Inside a woodworking machine's cabinet, an upright post carries the vertical guide of a sliding spindle and motor unit.

- It stands on the floor plate, which is the height datum. The back wall is 79 mm behind the post's front face.
- Two steel pads, 248 wide, 50 high and 18 thick, are welded to the front with their middles at 298 and 678 mm.
- M12 threads are tapped right through the pads after welding, 14 and 230 mm from their left ends.
- A 60 x 60 x 6 angle rail runs along the top of the back wall. Its underside is at 723 mm, and its 6 mm leg hangs 54 mm lower against the wall.
- Load: 975 N of weight up to 225 mm in front, plus 300 N horizontally at 841 mm.
- Indoors, dusty. Yearly need: 1,200.

Taken about the lower pad, the two loads pull on the upper one with (975 x 225 + 300 x 543) / 380 = 1.0 kN. An open plate would flex under that. A channel welded to the back wall becomes a closed box, 282 wide and 79 deep, at little weight.

It is cut by laser from 4 mm S235 and folded twice, then welded and coated with the cabinet.

- The web is 17 mm wider than the pads at each end. That leaves room for the welds and brings the load in close to the flanges.
- At 723 mm high, the post meets the rail's underside and can be welded to it.
- The flanges are cut back 10 mm over the top 60 mm, to clear the rail's hanging leg.
- Four 16 mm holes behind the pads' threads let the tap run through.

CAD program (OpenSCAD, mm):

```openscad
// Guide post.

$fn = 96;
eps = 0.01;

CAB_BACK = 273;
CAB_H = 770;  // from the cabinet's bottom edge, 42 below the floor plate's top
WALL = 3;
FOOT_H = 40;
FLOOR_T = 2;
POST_X = [-165, 117];
POST_T = 4;
PAD_T = 18;
SIDE_RAIL = 60;
SIDE_RAIL_T = 6;
RAIL_SKIM = 1;
ROOM_BACK = CAB_BACK - 2 * WALL;
FLOOR_Z = FOOT_H + FLOOR_T;
RAIL_UNDER = CAB_H + RAIL_SKIM - SIDE_RAIL_T;
GUIDE_BACK = 170;
GUIDE_Z = 320;
GUIDE_BOLTS_X = [-134, 82];
GUIDE_PADS_Z = [20, 400];
GUIDE_BOLTS = [for (z = GUIDE_PADS_Z, x = GUIDE_BOLTS_X) [x, z]];

x0 = POST_X[0];
x1 = POST_X[1];
t = POST_T;
deep = ROOM_BACK - GUIDE_BACK - PAD_T;
high = RAIL_UNDER - FLOOR_Z;

// A rectangle with its two corners at the low y rounded.
module round_front(x, y, r) {
    hull() {
        for (cx = [x[0] + r, x[1] - r])
            translate([cx, y[0] + r]) circle(r);
        translate([x[0], y[0] + r]) square([x[1] - x[0], y[1] - y[0] - r]);
    }
}

module block(x, y, z) {
    translate([x[0], y[0], z[0]])
        cube([x[1] - x[0], y[1] - y[0], z[1] - z[0]]);
}

difference() {
    linear_extrude(high)
        difference() {
            round_front([x0, x1], [0, deep], 2 * t);
            round_front([x0 + t, x1 - t], [t, deep + eps], t);
        }

    // round the back rail
    block([x0 - eps, x1 + eps], [deep - 10, deep + eps], [high - SIDE_RAIL, high + eps]);

    // room for the tap
    for (p = GUIDE_BOLTS)
        translate([p[0], -eps, GUIDE_Z + p[1] - FLOOR_Z])
            rotate([-90, 0, 0])
                cylinder(d = 16, h = t + 2 * eps);
}
```
